Six leads enter the end of a square aluminium tube on a drone. We need a piece that holds them there, so that a tug on the loom doesn't reach the plugs, and that keeps water that gets into the tube at its far end out of the drone's hub.

The tube is 37 mm square inside with 1 mm corner radii. Taking the tube's axis as datum, the leads run parallel to it in two columns, 6.5 mm to the left and right. Each column has a 5 mm power core 5.5 mm above the axis, a 3 mm signal lead level with it, and a 5 mm power core 5.5 mm below.

The leads arrive finished, with plugs on both ends that are far larger than the leads. Expect a pull of about 10 N in rough handling, rain and fertiliser dust. Quantity: 600 a year.

The piece has to grip soft leads and seal against a tube wall, so it is rubber. EPDM stands up to water and weather. A flat 3 mm sheet part can be cut on a steel-rule die, holes and slits in one stroke.

The outline is 37.4 mm square with 1.2 mm corners, 0.2 mm larger than the tube on every side. That squeeze holds it in place and seals the edge.

The six holes have the leads' own diameters, 5 and 3 mm. At 5.5 mm spacing this leaves 1.5 mm of rubber between neighbours.

Since the plugs can't pass the holes, each hole has a slit straight out to the nearer side. The grip is opened and laid round the finished loom, then pushed into the tube. The slits are plain knife cuts with no width, which is also what a steel rule makes, and the squeeze of 0.4 mm over the height holds them shut. Slits 0.4 mm wide would not close: the three on each side would add up to 1.2 mm, so about 0.8 mm would stay open and let water past. The program draws the cuts 0.02 mm wide, only so that they show. The grip's hold against a 10 N pull is to be tested. Running every slit sideways leaves the middle of the sheet whole, so it stays one piece.

CAD program (CadQuery, mm):

```python
"""Root grip. It lies flat: z runs along the tube's axis, x points up in the tube and y across it."""

import cadquery as cq

ROOT, ROOT_WALL, ROOT_CORNER = 40, 1.5, 2.5
XT90_PINS, XT90_Y = 11, 6.5  # XT90: pins 11 apart
CORE_D = 5
SIGNAL_D = 3
GRIP_T = 3
GRIP_SQUEEZE = 0.4
GRIP_SLIT = 0.02  # a knife cut, which takes no rubber away; drawn this wide only to show
ROOT_GRIP = [(k * XT90_PINS / 2, y, CORE_D if k else SIGNAL_D) for k in (-1, 0, 1) for y in (-XT90_Y, XT90_Y)]


def rubber_grip(length, width, r, leads):
    """Takes the pull off the leads, and shuts their way against water. It is slit to each hole, and laid round the finished leads."""
    grip = cq.Workplane("XY").rect(length, width).extrude(GRIP_T).edges("|Z").fillet(r)
    for up, across, d in leads:
        outward = across / abs(across)
        hole = cq.Workplane("XY").center(up, across).circle(d / 2).extrude(GRIP_T)
        slit = cq.Workplane("XY").center(up, across + outward * ROOT / 2).rect(GRIP_SLIT, ROOT).extrude(GRIP_T)
        grip = grip.cut(hole).cut(slit)
    return grip


inside = ROOT - 2 * ROOT_WALL + GRIP_SQUEEZE

result = rubber_grip(inside, inside, ROOT_CORNER - ROOT_WALL + GRIP_SQUEEZE / 2, ROOT_GRIP)
```
